A survey instrument hangs under a boat on a vertical stainless rod, 14 mm in diameter. This part guides the rod, lets it slide 130 mm, and locks it by hand.

Datum: the rod's axis at the water line.

- Above: a level aluminium bar, 20 × 20 mm, its axis 43 mm inboard of the rod and its top at 157 mm. It runs 19 degrees inboard toward the bow. Two vertical M5 holes, 14 mm aft and 24 mm forward of the rod along the bar.
- Below: a sloping 20 × 20 mm brace, its axis passing 22 mm from the rod on the forward side, at about 82 mm height. It runs 31 degrees aft and 8 degrees down going outboard. One M5 cross hole, 15 mm outboard of the rod along the brace.
- Stops: a collar on the rod meets the part's top at 163 mm; a flange hub meets its underside at 62 mm.
- Lock: star knob with M5 × 20 screw, and a 16 mm square, 5 mm thick tapped plate.
- Loads: 170 N along the rod; 150 N sideways, 173 mm below the underside.
- Sun and salt water. 20 a year.

The part joins a vertical bore to two tubes that lie at odd angles, and only 20 a year are needed. Sintered nylon makes that in one piece, where metal would mean machining from several sides.

The bore uses the full height between the stops, 101 mm. The sideways load of 26 N·m then puts about 260 N on its top and 410 N on its lower end. At 14.4 mm it lets the rod slide, and the 0.4 mm of play allows 0.23 degrees of tilt.

The body is 36 mm across, widening to 48 mm at the foot, where the load is higher. An arm with a 6 mm lip hangs on the bar and takes its two bolts. A foot lies on the brace, and a groove clears the tube so that the clamp can slide on level.

The square plate slips into a slot from the side and pulls against 8.5 mm of nylon. At 0.65 N·m the knob presses with about 650 N. With friction of 0.2 on both sides that holds 260 N, against 170 needed.

CAD program (FreeCAD, mm):

```python
"""Rod clamp, drawn in the boat's coordinates: x to port from the centreline, y aft, z up from the water line.
The rod's axis stands at x = -74, y = -359."""

import FreeCAD as App
import Part
from FreeCAD import Vector
from math import cos, radians, sin

HULL_X = 400
CLEAR = {3: 3.4, 4: 4.5, 5: 5.5, 6: 6.6}  # ISO 273 clearance holes
NUT_T, NUT_PLAY = 5, 0.3  # tapped bronze plates, trapped in slots where a screw would jack an insert out
PLATFORM_Z = 160
PLATE_T = 3
BEND_X = 129
SLOPE = 30
BEAM = (20, 40)
BAR = (20, 20)
RAIL_Y = -100
RAIL_CAP_T, BAR_ROOT_X = 4, 118
FORE_LEG = (-63, -1.21)  # head, splay
POST, POST_Y = (60, 25), -411
BAR_X, BRACE_Z, BRACE_X = 14.5, 92, 280
LEAD_IN = 0.8
ROD = Vector(-74, -359, 0)
ROD_D = 14
CLAMP_Z = (62, 163)
CLAMP_D = 36
CLAMP_SCREW_Z = 104
CLAMP_SKIRT, CLAMP_WAIST_Z, CLAMP_CORE, CLAMP_GUSSET = (48, 92), 141, 25, (170, 41, 10)  # diameter and top; angle, reach and thickness
CLAMP_BAR_BOLTS, CLAMP_BRACE_BOLT = (241, 279), 80  # along the bars
THUMB_NUT, THUMB_NUT_R, CLAMP_FOOT_GRIP = 16, 14.5, 26  # the square nut, and its outer face from the rod's axis; from the brace to its screw's washer
CLAMP_SEAM_Z, CLAMP_RECESS = 151, (6, 3, 13.5, -35)  # in its top: diameter, depth, radius and angle
UP = Vector(0, 0, 1)


def placed(shape, plane):
    return shape.transformed(plane.toMatrix())


def block(x0, x1, y0, y1, z0, z1):
    return Part.makeBox(x1 - x0, y1 - y0, z1 - z0, Vector(x0, y0, z0))


def peg(plane, d, start, end):
    """A round solid along a plane's normal."""
    return placed(Part.makeCylinder(d / 2, end - start, Vector(0, 0, start)), plane)


def facing(point, way, across):
    """A plane with its normal along way and its x toward across."""
    return App.Placement(point, App.Rotation(across, way.cross(across), way, "ZXY"))


def offset(plane, distance):
    return plane * App.Placement(Vector(0, 0, distance), App.Rotation())


def polygon(points):
    corners = [Vector(x, y, 0) for x, y in points]
    return Part.Face(Part.makePolygon(corners + corners[:1]))


def rounded_rectangle(width, height, radius, x=0):
    u, v = width / 2 - radius, height / 2 - radius
    centres = [(x + u, v), (x - u, v), (x - u, -v), (x + u, -v)]
    arcs = [Part.makeCircle(radius, Vector(cx, cy, 0), UP, 90 * i, 90 * i + 90) for i, (cx, cy) in enumerate(centres)]
    edges = []
    for arc, following in zip(arcs, arcs[1:] + arcs[:1]):
        edges += [arc, Part.makeLine(arc.valueAt(arc.LastParameter), following.valueAt(following.FirstParameter))]
    return Part.Wire(edges)


TUBE_TOP = PLATFORM_Z - PLATE_T
BAR_Z = TUBE_TOP - BAR[1] / 2
WING_UP = Vector(-sin(radians(SLOPE)), 0, cos(radians(SLOPE)))


def on_leg(x):
    """A place on the axis of the starboard fore leg, under the wing's top face."""
    s, c = sin(radians(SLOPE)), cos(radians(SLOPE))
    head, splay = FORE_LEG
    top = Vector(-x, head + splay * (x - BEND_X), PLATFORM_Z - (x - BEND_X) * s / c)
    return top - WING_UP * (PLATE_T + BEAM[1] / 2)


def member(start, end, up):
    """A sawn tube's frame: z along it, y toward up."""
    along = (end - start).normalize()
    return facing(start, along, up.cross(along))


def brace():
    fore = member(on_leg(BEND_X), on_leg(HULL_X), WING_UP)
    forward, along = fore.Rotation.multVec(Vector(1, 0, 0)), fore.Rotation.multVec(UP)
    landing = fore.Base + along * ((-BRACE_X - fore.Base.x) / along.x) + forward * (BEAM[0] / 2)
    return member(Vector(-POST[0] / 2, POST_Y, BRACE_Z), landing, UP)


def on_member(frame, distance, way):
    """The face of a bar that looks toward a direction in the bar's own frame, so far along it."""
    return frame * facing(way * (BAR[0] / 2) + UP * distance, way, UP)


bar = member(Vector(-BAR_ROOT_X, RAIL_Y - RAIL_CAP_T, BAR_Z), Vector(-BAR_X, POST_Y + POST[1] / 2, BAR_Z), UP)
lower = brace()

KNOB_WAY, KNOB_SEAT_R = Vector(0.4, 0.92, 0).normalize(), 23
CLAMP_SEAT = facing(ROD + UP * CLAMP_SCREW_Z + KNOB_WAY * KNOB_SEAT_R, KNOB_WAY, Vector(1, 0, 0))
THUMB_NUT_SEAT = offset(CLAMP_SEAT, THUMB_NUT_R - NUT_T - KNOB_SEAT_R)
CLAMP_BOLTS = [on_member(bar, s, Vector(0, 1, 0)) for s in CLAMP_BAR_BOLTS]
CLAMP_LIP = CLAMP_Z[1] - TUBE_TOP


def ring(bore, d, z0, z1):
    outer = Part.makeCylinder(d / 2, z1 - z0, ROD + UP * z0)
    return outer.cut(Part.makeCylinder(bore / 2, z1 - z0, ROD + UP * z0))


def side_of(angle, out):
    """An upright plane beside the rod, with its y up."""
    a = radians(angle)
    way = Vector(cos(a), sin(a), 0)
    return facing(ROD + way * out, way, Vector(-sin(a), cos(a), 0))


saddle = on_member(bar, sum(CLAMP_BAR_BOLTS) / 2, Vector(-1, 0, 0))
foot = on_member(lower, CLAMP_BRACE_BOLT, Vector(-1, 0, 0))
r, (skirt_d, skirt_z), (angle, reach, thickness) = CLAMP_D / 2, CLAMP_SKIRT, CLAMP_GUSSET

clamp = Part.makeCylinder(skirt_d / 2, skirt_z - CLAMP_Z[0], ROD + UP * CLAMP_Z[0])
clamp = clamp.fuse(Part.makeCone(skirt_d / 2, r, CLAMP_WAIST_Z - skirt_z, ROD + UP * skirt_z))
clamp = clamp.fuse(Part.makeCylinder(r, CLAMP_Z[1] - CLAMP_WAIST_Z, ROD + UP * CLAMP_WAIST_Z))
clamp = clamp.fuse(Part.makeCylinder(r + 1, 5, ROD + UP * (CLAMP_Z[1] - 6))).removeSplitter()
clamp = clamp.cut(ring(CLAMP_D - 1.2, CLAMP_D + 2, CLAMP_SEAM_Z, CLAMP_SEAM_Z + 1))

gusset = polygon([(0, CLAMP_Z[0] + 6), (reach, CLAMP_Z[0] + 6), (reach, skirt_z), (r - 1.5, CLAMP_WAIST_Z), (0, CLAMP_WAIST_Z)])
clamp = clamp.fuse(placed(gusset.extrude(UP * thickness), side_of(angle - 90, -thickness / 2))).removeSplitter()

# pockets
pocket = polygon([(-11, skirt_z + 5), (11, skirt_z + 5), (0, CLAMP_WAIST_Z + 6)]).extrude(UP * (skirt_d / 2))
pocket = pocket.makeFillet(2.5, [e for e in pocket.Edges if abs(e.Length - skirt_d / 2) < 1e-6])
clamp = clamp.cut(placed(pocket, side_of(222, CLAMP_CORE / 2)))

slot_r = 9 / 2
slot_z = (skirt_z + CLAMP_WAIST_Z) / 2 + 3
slot_half = (CLAMP_WAIST_Z - skirt_z - 4) / 2 - slot_r
slot = Part.Wire([
    Part.makeCircle(slot_r, Vector(0, slot_z + slot_half, 0), UP, 0, 180),
    Part.makeLine(Vector(-slot_r, slot_z + slot_half, 0), Vector(-slot_r, slot_z - slot_half, 0)),
    Part.makeCircle(slot_r, Vector(0, slot_z - slot_half, 0), UP, 180, 360),
    Part.makeLine(Vector(slot_r, slot_z - slot_half, 0), Vector(slot_r, slot_z + slot_half, 0)),
])
clamp = clamp.cut(placed(Part.Face(slot).extrude(UP * (skirt_d / 2)), side_of(285, CLAMP_CORE / 2)))

# the arm that lies on the bowsprit bar
arm = Part.makeLoft([
    placed(rounded_rectangle(56, 24, 3), saddle),
    placed(rounded_rectangle(54, 24, 3), offset(saddle, 13)),
    placed(rounded_rectangle(20, 46, 3), App.Placement(ROD + UP * (BAR_Z - 14), saddle.Rotation)),
], True, True)
clamp = clamp.fuse(arm).removeSplitter()

# its lip, bolted down on the bar
lip = Part.Face(rounded_rectangle(56, 2 * BAR[0], 5)).extrude(UP * CLAMP_LIP)
lip_plane = facing(saddle.Base + UP * (BAR[1] / 2), UP, saddle.Rotation.multVec(Vector(1, 0, 0)))
clamp = clamp.fuse(placed(lip, lip_plane)).removeSplitter()

# the foot that lies on the brace
pad = Part.Face(rounded_rectangle(48, 24, 3, -14)).extrude(UP * 15)
clamp = clamp.fuse(placed(pad, foot)).removeSplitter()
clamp = clamp.cut(placed(block(-BAR[0] / 2, BAR[0], -BAR[1] / 2 - 4, BAR[1] / 2 + 0.4, 0, 150), lower))  # deep enough to slide on level
clamp = clamp.fuse(peg(CLAMP_SEAT, 16, -8, 0)).removeSplitter()

bore_r = ROD_D / 2 + 0.2
clamp = clamp.cut(Part.makeCylinder(bore_r, CLAMP_Z[1] - CLAMP_Z[0], ROD + UP * CLAMP_Z[0]))
clamp = clamp.cut(Part.makeCone(bore_r + LEAD_IN, bore_r, LEAD_IN, ROD + UP * CLAMP_Z[0]))
clamp = clamp.cut(Part.makeCone(bore_r, bore_r + LEAD_IN, LEAD_IN, ROD + UP * (CLAMP_Z[1] - LEAD_IN)))

recess_d, recess_depth, recess_r, recess_angle = CLAMP_RECESS
for a in (radians(recess_angle), radians(recess_angle + 180)):
    place = ROD + Vector(recess_r * cos(a), recess_r * sin(a), CLAMP_Z[1] - recess_depth)
    clamp = clamp.cut(Part.makeCylinder(recess_d / 2, recess_depth, place))

half = THUMB_NUT / 2 + NUT_PLAY  # the nut slides in from the side, and bears on the wall between it and the knob
clamp = clamp.cut(placed(block(-skirt_d / 2, half, -half, half, -2 * NUT_PLAY, NUT_T), THUMB_NUT_SEAT))
clamp = clamp.cut(peg(CLAMP_SEAT, CLEAR[5], -KNOB_SEAT_R, 1))
for bolt in CLAMP_BOLTS:
    clamp = clamp.cut(peg(bolt, CLEAR[5], 0, CLAMP_LIP))
clamp = clamp.cut(peg(foot, CLEAR[5], 0, CLAMP_FOOT_GRIP))
clamp = clamp.cut(peg(foot, 13, CLAMP_FOOT_GRIP, skirt_d))

result = clamp.removeSplitter()
Part.show(result)
```
